- Two ejector cartridges slide into parallel bores of a valve body. This part keeps them in and stops them from turning.
- Datum: midway between the bore axes, on the body's end face. Axes at x ±12 mm.
- Each cartridge has a 20 mm collar level with the end face and a 12.8 mm tail that passes outwards. Above the tail, a key 2.4 mm wide reaches 8 mm from the axis and about 3 mm out of the face.
- Supply air at 0.6 MPa pushes each cartridge outwards with 153 N.
- The body has M4 threads at x ±27 mm, 4 mm below the axes.
- A silencer sleeve, 18 mm outside and 13 mm inside, butts against the outer side round each tail.
- The end face is 75 mm wide, from 23 mm below the axes to 16.5 mm above.
- It comes off when cartridges are cleaned, and must not go back upside down. 1,200 a year.

All the functions lie in one outline, so a flat laser-cut plate does the job with no bending or milling. I use 5052-H32, 3.42 mm thick and 64 × 26 mm.

Two 13.3 mm holes pass the tails with 0.25 mm all round and still cover most of the collars. A slot 2.8 mm wide runs up from each hole to 8.4 mm from the axis and takes the key.

For strength, each 153 N push acts 15 mm inside its screw, which makes 2,300 N·mm. The weakest section runs through a hole and its slot, where 10.95 mm of width is left. Its modulus is 10.95 × 3.42² / 6 = 21 mm³, so the stress is about 107 MPa, little more than half the yield strength.

The 4.5 mm screw holes follow the threads, 4 mm off the line of the tails. Turned over, the plate no longer fits, so the keys always point the right way.

The part in build123d (millimetres):

```python
"""Ejector retainer. It lies on the body's end face at z = 0; z points out of the body, and y points down."""

from build123d import *

CLEAR = {2: 2.2, 2.5: 2.8, 3: 3.2, 4: 4.5, 5: 5.5, 6: 6.6}
SHEET_T = 3.42
BORE_X = 12
TAIL_D = 12.8
KEY_W = 2.4
KEY_R = 8
RETAINER_W, RETAINER_H, RETAINER_SCREW_X, RETAINER_DROP = 64, 26, 27, 4  # its screws lie below the bores, so that it fits one way up

with BuildPart() as retainer:
    with BuildSketch():
        RectangleRounded(RETAINER_W, RETAINER_H, 4)
        with GridLocations(2 * BORE_X, 0, 2, 1):
            Circle(TAIL_D / 2 + 0.25, mode=Mode.SUBTRACT)
            Rectangle(KEY_W + 0.4, KEY_R + 0.4, align=(Align.CENTER, Align.MAX), mode=Mode.SUBTRACT)
        with Locations((0, RETAINER_DROP)), GridLocations(2 * RETAINER_SCREW_X, 0, 2, 1):
            Circle(CLEAR[4] / 2, mode=Mode.SUBTRACT)
    extrude(amount=SHEET_T)

result = retainer.part
```
